Twelve round lithium cells of a mower's battery lie side by side, in two rows of six. One of these parts holds them at each end.

- Cells: 21 mm diameter, 70 mm long, 69 g each, on a square pitch of 22.4 mm. They are glued in.
- Copper strips, 0.3 mm thick, are welded across the cell ends afterwards, so the ends must be flush with the part's outer face and open to the welding head.
- At a cell's positive end the rim of the can, which is negative, lies 0.4 mm below the cap. Before the strips, a paper ring of 14.2 x 20.6 mm, 0.3 mm thick, is glued on each rim from outside, so that no strip can short the cell.
- Cells must not touch each other.
- The battery's case leaves 138 x 52 mm for the part. The block stands on one long edge, and a circuit board, 110 x 66 mm, is glued on the other.
- A dropped battery gives 50 g.
- The material must not feed a fire.
- 20,000 a year.

The holder is a plate with twelve through holes, moulded in flame-retardant PC-ABS. As the holes go right through, the strips can lie flat on the flush cell ends.

Each hole widens by its draft from 21.2 to 21.4 mm, which leaves 0.1 to 0.2 mm all round for glue. On the 22.4 mm pitch that keeps 1 mm of plastic between neighbours at the tightest place, and about 1.2 mm outside them. The plate comes to 136 x 46.4 mm, and its long edges are straight to stand on the case's floor and to carry the board.

It grips 10 mm of each cell's length. At 50 g a cell pulls with 0.069 × 490 = 34 N, half of it on each holder, which the glued ring takes easily.

Between four cells the plastic would be a thick lump that sinks as it cools. Holes of 7.4 mm there, and 4 mm ones along the edges, keep the walls even and save weight.

CAD program (CadQuery, mm):

```python
"""Cell holder, drawn lying on its outer face (z = 0). The cells enter from z = 10, and y is up in the battery."""

import math
import cadquery as cq


def tan(angle):
    return math.tan(math.radians(angle))


def twice(spots):
    """Each spot and its twin across y = 0."""
    return [(x, side * y, *rest) for x, y, *rest in spots for side in ((1, -1) if y else (1,))]


RIB_DRAFT = 0.6  # degrees, on the plate's edges and its holes
CELL_D = 21
CELL_PITCH = 22.4
SERIES = 6
HOLDER_DEEP = 10
HOLDER_WALL = 1.5


def pin(x, y, d, tip, root, draft=RIB_DRAFT):
    """A core pin, d across at its tip and wider at its root."""
    return cq.Solid.makeCone(d / 2, d / 2 + (root - tip) * tan(draft), root - tip, cq.Vector(x, y, tip))


def cell_spots():
    """(along, up) from the middle of the block of cells."""
    return [((k - (SERIES - 1) / 2) * CELL_PITCH, row * CELL_PITCH / 2) for k in range(SERIES) for row in (-1, 1)]


edge = (CELL_PITCH + CELL_D) / 2 + HOLDER_WALL
reach = edge + (SERIES - 2) / 2 * CELL_PITCH
between = [(k - (SERIES - 2) / 2) * CELL_PITCH for k in range(SERIES - 1)]
cores = [(x, 0, 7.4) for x in between] + twice([(x, edge - 3.6, 4) for x in between]) + [(x, 0, 4) for x in (3.6 - reach, reach - 3.6)]

holder = (
    cq.Workplane("XY")
    .placeSketch(cq.Sketch().rect(2 * reach, 2 * edge).vertices().fillet(10))
    .extrude(HOLDER_DEEP, taper=RIB_DRAFT)
)
for x, y, d in cores + [(x, y, CELL_D + 0.2) for x, y in cell_spots()]:
    holder = holder.cut(cq.Workplane(obj=pin(x, y, d, -0.1, HOLDER_DEEP + 0.1)))

result = holder
```
